Heat from a server drive's controller chip, 5.6 W over a flat top 21 mm square, has to cross a nominal gap of 0.9 mm to a flat aluminium plate that is screwed down over it, and one part per drive, 500,000 a year, must bridge that gap. It should cost no more than 4 K, follow some scatter in the gap, and press on the chip's solder balls with less than 25 N, in dry air up to 70 °C.

The gap varies with the castings and the chip, so the bridge must be soft: ceramic-filled silicone sheet of 5 W/mK, cut on a steel-rule die.

A free thickness of 1.25 mm is squeezed to 0.9 mm, or 28%. If the gap opens by 0.1 mm the pad is still squeezed by 20%, so it keeps touching both faces.

The pad is as large as the chip, 21 by 21 mm. The temperature step through it is 5.6 × 0.0009 / (5 × 0.000441) = 2.3 K, and at 0.035 MPa it pushes with 441 × 0.035 = 15 N. Both are inside the limits.

The corners have a 1 mm radius, which suits a bent steel rule. The sheet's own tack and the squeeze hold it in place, so it needs no glue.

CAD program (CadQuery, mm):

```python
"""Controller pad, die-cut, drawn at its free thickness."""

import cadquery as cq

CONTROLLER = (21, 21, 1.6)
PAD_T = 1.25
PAD_R = 1
size = CONTROLLER
thickness = PAD_T

result = (
    cq.Workplane("XY")
    .rect(*size[:2])
    .extrude(thickness)
    .edges("|Z")
    .fillet(PAD_R)
)
```
